Two parallel arms carry a lamp out in front of a machine's head. Design the arm; 80 a year.

Lengths are from its front end. The lamp and its fittings weigh 2.2 kg. They hang from a joint 16 mm ahead of that end, and the lamp reaches 105 mm ahead of it. The joint's spigot, 20.4 mm across, is glued 25 mm deep into the arm. The arm rests on a saddle at 538 mm and is held down in two eyes at 753 and 820 mm. Saddle and eyes are bored 25.6 mm, and set screws lock the arm in the eyes. It slopes down toward the rear by 7.5 degrees.

The lamp's 3.5 mm cable should be out of sight. It comes up from below at 708 mm and leaves near the lamp. Somebody will pull on the lamp one day: add 50 N per arm. It mustn't visibly sag.

A hidden cable and a round seat lead to a tube: 25 x 2 mm in 6063-T6, a stock extrusion sawn to 850 mm. That passes the middle of the last eye by 30 mm, and the 0.6 mm play in the bores allows for the tube's tolerance as extruded.

The saddle is the worst place, some 640 mm behind the lamp's front edge. With 11 N of lamp, 50 N of pull and its own weight the arm sees about 40 N m; divided by 770 mm³ that is 52 MPa. Under the lamp alone the tip sinks by about 1.5 mm, which nobody will see.

Two 10 mm holes take the cable in rubber bushes, at 44 and 708 mm. Both are drilled from below only, out of view and away from the saddle, where the moment peaks. Since the holes lie on the middle line, the same part serves as left or right arm.

CAD program (FreeCAD, mm):

```python
"""Boom. y runs to the rear from the middle of the lamp's joint, 16 mm ahead of the arm's front end; z is square to the arm."""

import FreeCAD as App
import Part
from FreeCAD import Vector

Y = Vector(0, 1, 0)

BOOM_D = 25
BOOM_WALL = 2
BOOM_L = 850
KNUCKLE_L = 32
ANCHORS_AT = (769, 836)
BOOM_CABLE_AT = 60
LINER_D = 10

BOOM_HOLE_AT = ANCHORS_AT[0] - 45  # the lamp's cable enters the left arm here

front = Vector(0, KNUCKLE_L / 2, 0)
boom = Part.makeCylinder(BOOM_D / 2, BOOM_L, front, Y)
boom = boom.cut(Part.makeCylinder(BOOM_D / 2 - BOOM_WALL, BOOM_L, front, Y))
for y in (BOOM_CABLE_AT, BOOM_HOLE_AT):  # the lamp's cable
    boom = boom.cut(Part.makeCylinder(LINER_D / 2, BOOM_D, Vector(0, y, -BOOM_D)))

result = boom
Part.show(result)
```
